- Closes the top of a coil spring that presses a robot's drive wheel to the floor.
- Datum: the top of a 5 mm base plate, on the spring's axis.
- Spring: 16 mm outside, 34 mm long when fitted. Its lower end sits 14 mm below the datum and moves up 5 mm.
- Force: 40 N, rising to 49 N.
- The plate has a 22 mm hole for the spring, and M4 threads 16 mm either side of the axis. Screw heads are 7 mm across.
- The spring is dropped in from above before this part goes on, and must stay upright as it works.
- Electronics begin 25 mm from the axis.
- Two per robot: 300 a year.

A 34 mm spring that starts 14 mm below the plate's top ends 20 mm above it. The part is therefore a hat: a bore 20 mm deep under a 3 mm roof. Pressing it down on the plate compresses the spring to its fitted length, so there is nothing to adjust.

The bore is 18 mm, 1 mm clear of the spring all round, which guides it without rubbing hard. A 0.5 mm chamfer at the mouth helps the coils in.

The body is 22 mm across, with 2 mm walls. The flange is 42 mm across and 3 mm thick. Its two 4.5 mm holes sit 16 mm out, so a 7 mm screw head clears the body by 1.5 mm, and the flange ends 4 mm short of the electronics.

At 49 N strength is no issue, so 6061 aluminium is chosen for quick turning. It is turned from both ends, and the two holes are drilled in a jig.

The part in FreeCAD (millimetres):

```python
"""Spring cup."""

import FreeCAD as App
import Part
from FreeCAD import Vector

BOTH = (-1, 1)
LEAD_IN = 0.5
CLEAR = {3: 3.2, 4: 4.5, 5: 5.5, 6: 6.6}
WHEEL_D = 100
AXLE_Z = WHEEL_D / 2
HOUSING_W = 60
BASE_Z = 86
BASE_T = 5
BASE_TOP = BASE_Z + BASE_T
SPRING_L = 34
SPRING_SINK = 3
CUP_D, CUP_BORE, CUP_FLANGE, CUP_FOOT, CUP_ROOF, CUP_SCREW = 22, 18, 42, 3, 3, 16
HOUSING_TOP = AXLE_Z + HOUSING_W / 2
SPRING_Z = HOUSING_TOP - SPRING_SINK
CUP_DEPTH = SPRING_Z + SPRING_L - BASE_TOP


def turned(*profile):
    """Half a section, as (radius, z), for a revolve about Z."""
    points = [Vector(r, 0, z) for r, z in profile]
    return Part.Face(Part.makePolygon(points + points[:1]))


top = CUP_DEPTH + CUP_ROOF
p = turned(
    (CUP_BORE / 2 + LEAD_IN, 0),
    (CUP_FLANGE / 2, 0),
    (CUP_FLANGE / 2, CUP_FOOT),
    (CUP_D / 2, CUP_FOOT),
    (CUP_D / 2, top - 1),
    (CUP_D / 2 - 1, top),
    (0, top),
    (0, CUP_DEPTH),
    (CUP_BORE / 2, CUP_DEPTH),
    (CUP_BORE / 2, LEAD_IN),
).revolve(Vector(0, 0, 0), Vector(0, 0, 1), 360)
for way in BOTH:
    p = p.cut(Part.makeCylinder(CLEAR[4] / 2, CUP_FOOT, Vector(way * CUP_SCREW, 0, 0)))

result = p
Part.show(result)
```
